We need the wheel of a compound gear in a small servo's train. At stall it takes 0.20 N·m; running free it turns at 890 rpm, greased.

Datum: the wheel's axis, z = 0 at its underside.
- Driven by a pinion of 11 teeth, module 0.3, 20°, shifted outward by 0.42, at 9.0 mm centres. Its teeth span z = −0.4 to 1.9.
- A fixed post stands on the axis: 5.6 across up to z = 1.0, then 4.4 up to z = 3.1.
- On that post rests the gear's own pinion: 10 teeth, module 0.4, shifted outward by 0.42, 5.1 across. Its lower end can be turned down to suit the wheel. Its full teeth are needed from z = 6.4, where the next wheel passes overhead.
- Another pinion, 6.4 across, turns on the driver's axis from z = 1.9 up.

Annual quantity 100,000.

The post stands where a hub would be, and the pinion starts above it. So the wheel becomes a hat: teeth on the brim, a hollow over the post, and the pinion's seat in the crown.

Centres of 9.0 and 11 teeth at module 0.3 leave 49 teeth, shifted inward by 0.42 to match. They are 1.5 wide, which stays 0.4 below the other pinion. The tooth force is 200 / 7.35 = 27 N, light enough for brass C360, which turns and hobs cleanly.

The hollow is 6.4 across and 3.3 deep, 0.4 clear all round the post; the crown is 8.4 across. The hat ends at z = 6.0, again 0.4 below its neighbour. Over the last 2.7 the bore is broached to the pinion's tooth form, cut off at 4.0, so flanks carry the torque at about 16 MPa.

CAD program (CadQuery, mm):

```python
"""Second wheel. Teeth on the brim of a hat."""

from math import acos, cos, pi, radians, sin, tan
import cadquery as cq

LEAD_IN = 0.3
MESH_2 = (0.3, 11, 49)
MESH_3 = (0.4, 10, 35)
PRESSURE_ANGLE = 20
SHIFT = 0.42  # pinions outward, wheels inward
BACKLASH = 0.02  # taken off the tooth thickness of each gear
FACE_GAP = 0.4


def pinion_d(mesh):
    return round(mesh[0] * (mesh[1] + 2 + 2 * SHIFT) - 0.05, 1)


def wheel_d(mesh):
    return round(mesh[0] * (mesh[2] + 2 - 2 * SHIFT) - 0.05, 1)


WHEEL_1_Z = 26.3
WHEEL_1_B = 1.0
WHEEL_2_Z, WHEEL_2_B, WHEEL_2_BORE = WHEEL_1_Z + WHEEL_1_B + FACE_GAP, 1.5, 4.0
WHEEL_3_Z = 34.1
POST_TOP_Z = 30.8  # low, so that the second gear has a long bore
HAT_D, HAT_H, HAT_ROOM_D, HAT_ROOM_H = 8.4, WHEEL_3_Z - FACE_GAP - WHEEL_2_Z, 6.4, POST_TOP_Z + 0.2 - WHEEL_2_Z  # the second wheel is a hat over the deck's post
GEAR_EDGE = 0.1


def polar(radius, angle):
    return radius * cos(angle), radius * sin(angle)


def teeth(module, count, shift, tip_d):
    """Section of an involute gear with one tooth on +X."""
    pressure = radians(PRESSURE_ANGLE)
    pitch_r = module * count / 2
    base_r, root_r, tip_r = pitch_r * cos(pressure), pitch_r + module * (shift - 1.25), tip_d / 2
    thickness = module * (pi / 2 + 2 * shift * tan(pressure)) - BACKLASH

    def half(radius):
        roll = acos(min(base_r / radius, 1))
        return thickness / 2 / pitch_r + tan(pressure) - pressure - tan(roll) + roll

    middle_r = (base_r + tip_r) / 2
    section = cq.Workplane("XY").moveTo(*polar(root_r, -half(root_r)))
    for k in range(count):
        middle, gap = 2 * pi * k / count, pi / count
        section = (
            section
            .lineTo(*polar(base_r, middle - half(base_r)))
            .threePointArc(polar(middle_r, middle - half(middle_r)), polar(tip_r, middle - half(tip_r)))
            .threePointArc(polar(tip_r, middle), polar(tip_r, middle + half(tip_r)))
            .threePointArc(polar(middle_r, middle + half(middle_r)), polar(base_r, middle + half(base_r)))
            .lineTo(*polar(root_r, middle + half(root_r)))
            .threePointArc(polar(root_r, middle + gap), polar(root_r, middle + 2 * gap - half(root_r)))
        )
    return section.close()


def pinion_teeth(mesh):
    return teeth(mesh[0], mesh[1], SHIFT, pinion_d(mesh) + 0.02)


def wheel_teeth(mesh):
    return teeth(mesh[0], mesh[2], -SHIFT, wheel_d(mesh) + 0.02)


def spline_pilot_d(mesh):
    """The drilled hole that a wheel's splines are broached from; it clears the pinion's roots."""
    return round(mesh[0] * (mesh[1] + 2 * SHIFT - 2.5) + 0.15, 1)


def cylinder(diameter, height):
    return cq.Workplane("XY").circle(diameter / 2).extrude(height)


def spline(mesh, bore, height):
    """A wheel's bore: it has the shape of the stubbed teeth of the pinion that it sits on."""
    return (
        pinion_teeth(mesh)
        .extrude(height)
        .intersect(cylinder(bore, height))
        .union(cylinder(spline_pilot_d(mesh), height))
    )


pilot_r = spline_pilot_d(MESH_3) / 2
hat = cylinder(HAT_D, HAT_H).edges(">Z").chamfer(LEAD_IN)
lead_in = cq.Solid.makeCone(
    pilot_r - GEAR_EDGE, pilot_r + 2 * GEAR_EDGE, 3 * GEAR_EDGE, pnt=cq.Vector(0, 0, HAT_H - 3 * GEAR_EDGE)
)
wheel = (
    wheel_teeth(MESH_2)
    .extrude(WHEEL_2_B)
    .union(hat)
    .cut(cylinder(HAT_ROOM_D, HAT_ROOM_H))
    .cut(spline(MESH_3, WHEEL_2_BORE, HAT_H))
    .cut(cq.Workplane(obj=lead_in))
)

result = wheel
```
